Please design the upper bearing cover of a worm reducer. Heights are from the worm's plane.

It locates in a 92 mm housing bore that is open from 31 up to its face at 41.5, and sits on a 1 mm shim there. Eight M6 threads on 104 mm hold it. It carries the 80 mm cup of a taper bearing, 14 wide, with its back at 62. Below the cup a 78 mm grease ring turns at 45. A 63 mm flange turns through the top, sealed by a 63 x 80 x 9 lip seal.

The customer centres on a 90 h7 pilot round the flange and uses eight M5 threads on 109 mm, midway between the M6. Stay within 129 mm across, the circle machined clear between the housing's lugs, and below 86, since the flange's face is at 88.

The bearing loads it with 6 kN radially. The joint must hold oil. Yearly need: 600.

Cast iron is stiff, damps well and turns cleanly, and a sand casting comes close to this stepped ring. The spigot and the bearing seat are turned in one chucking, so the bearing runs true to the housing.

The cup sits in its bore with 0.025 mm of interference, against a rib of 73 mm bore. The rib fills the height from 62 to 71 and keeps cup and seal on separate shoulders. Under the cup the bore opens to 81 mm, which clears the grease ring and leads the cup in.

Seal bore and pilot leave a 5 mm wall. The neck below the pilot is 1 mm smaller, so the customer's part bears only on the length turned to size.

The bolting ring is 123 mm across and 15.5 thick. The M6 heads are sunk 6.3 mm, just under the face, so a customer's plate can lie flat on it. An O-ring groove in the spigot seals the housing bore.

The model, in CadQuery:

```python
"""Output carrier."""

import math
import cadquery as cq

PITCH = {4: 0.7, 5: 0.8, 6: 1, 8: 1.25}  # ISO coarse threads
CLEARANCE = {5: 5.5, 6: 6.6, 8: 9}
COUNTERBORE = {5: 9, 6: 11}
RUN_OUT = 2  # pitches of drilled hole under a blind thread
MOUTH = 0.3  # countersink of a hole, a side
EDGE, FACE_EDGE = 0.5, 0.8  # broken edge; chamfer at the top of the pilot
COUNTERBORE_BREAK = 0.25
SEAT_N7 = 0.025
SPIGOT_G6 = 0.02
GROOVE = {1.5: (1.25, 2), 2: (1.5, 2.7)}  # O-ring cord: depth and width of its groove
ON_FLATS, ON_CORNERS = 0, 22.5  # first angles of the two sets of eight holes
FRONT_BEARING = (55, 80, 17, 17, 14)  # 32911: bore, outside, width over all, of the cone, of the cup
FRONT_SEAL = (63, 80, 9)
BOSS_Z = 41.5
MAIN_BORE = 92
COVER_CIRCLE = 104
SHIM_T = 1
COVER_Z = BOSS_Z + SHIM_T
SPIGOT_D, SPIGOT_Z, SPIGOT_RING_Z = MAIN_BORE - SPIGOT_G6, 31, 36
CARRIER_D, CARRIER_Z, NECK_D, NECK_Z, PILOT_D, PILOT_Z = 123, 58, 89, 69, 90, 80.5
MOUNT_CIRCLE, MOUNT_DEPTH, HEAD_SUNK = 109, 9, 6.3  # depth of thread
FRONT_CUP_Z, FRONT_RIB_D, FRONT_SEAL_Z = 62, 73, 71
FRONT_CONE_Z = FRONT_CUP_Z - FRONT_BEARING[2]
FRONT_CUP_D = FRONT_BEARING[1] - SEAT_N7
CARRIER_OUTSIDE = [
    (SPIGOT_D, SPIGOT_Z, 1), (SPIGOT_D, COVER_Z), (CARRIER_D, COVER_Z, EDGE), (CARRIER_D, CARRIER_Z, EDGE),
    (NECK_D, CARRIER_Z, EDGE), (NECK_D, NECK_Z - 1), (PILOT_D, NECK_Z), (PILOT_D, PILOT_Z, FACE_EDGE)]
CARRIER_INSIDE = [
    (FRONT_BEARING[1] + 1, SPIGOT_Z, EDGE), (FRONT_BEARING[1] + 1, FRONT_CONE_Z), (FRONT_CUP_D, FRONT_CONE_Z + 2),
    (FRONT_CUP_D, FRONT_CUP_Z), (FRONT_RIB_D, FRONT_CUP_Z), (FRONT_RIB_D, FRONT_SEAL_Z), (FRONT_SEAL[1], FRONT_SEAL_Z),
    (FRONT_SEAL[1], PILOT_Z, 1)]


def broken(corners):
    """The points of a closed outline with its chamfers cut."""
    points = []
    for k, (d, z, *size) in enumerate(corners):
        if not size:
            points.append((d, z))
            continue
        for d1, z1, *_ in (corners[k - 1], corners[(k + 1) % len(corners)]):
            share = size[0] / math.hypot((d1 - d) / 2, z1 - z)
            points.append((d + (d1 - d) * share, z + (z1 - z) * share))
    return points


def ring_groove(bore, cord, z):
    """The ring to cut for an O-ring that seals in that bore."""
    depth, width = GROOVE[cord]
    d = bore - 2 * depth
    return (
        cq.Workplane("XY", origin=(0, 0, z - width / 2))
        .circle(d / 2 + 4)
        .circle(d / 2)
        .extrude(width)
    )


def tapped(part, d, depth, circle, start):
    """Eight blind threads on a bolt circle."""
    return (
        part.polarArray(circle / 2, start, 360, 8)
        .cskHole(d, d + 2 * MOUTH, 90, depth)
        .polarArray(circle / 2, start, 360, 8)
        .hole(d - PITCH[d], depth + RUN_OUT * PITCH[d])
    )


def counterbored(part, d, sunk, depth, circle, start):
    """Eight holes for sunk cap screws on a bolt circle."""
    return (
        part.polarArray(circle / 2, start, 360, 8)
        .hole(CLEARANCE[d], depth)
        .polarArray(circle / 2, start, 360, 8)
        .cskHole(COUNTERBORE[d], COUNTERBORE[d] + 2 * COUNTERBORE_BREAK, 90, sunk)
    )


carrier = (
    cq.Workplane("XZ")
    .polyline([(d / 2, z) for d, z in broken(CARRIER_OUTSIDE + CARRIER_INSIDE[::-1])])
    .close()
    .revolve(360, (0, 0, 0), (0, 1, 0))
    .cut(ring_groove(MAIN_BORE, 2, SPIGOT_RING_Z))
    .copyWorkplane(cq.Workplane("XY", origin=(0, 0, CARRIER_Z)))
)
carrier = counterbored(carrier, 6, HEAD_SUNK, CARRIER_Z - BOSS_Z, COVER_CIRCLE, ON_CORNERS)
carrier = tapped(carrier, 5, MOUNT_DEPTH, MOUNT_CIRCLE, ON_FLATS)

result = carrier
```
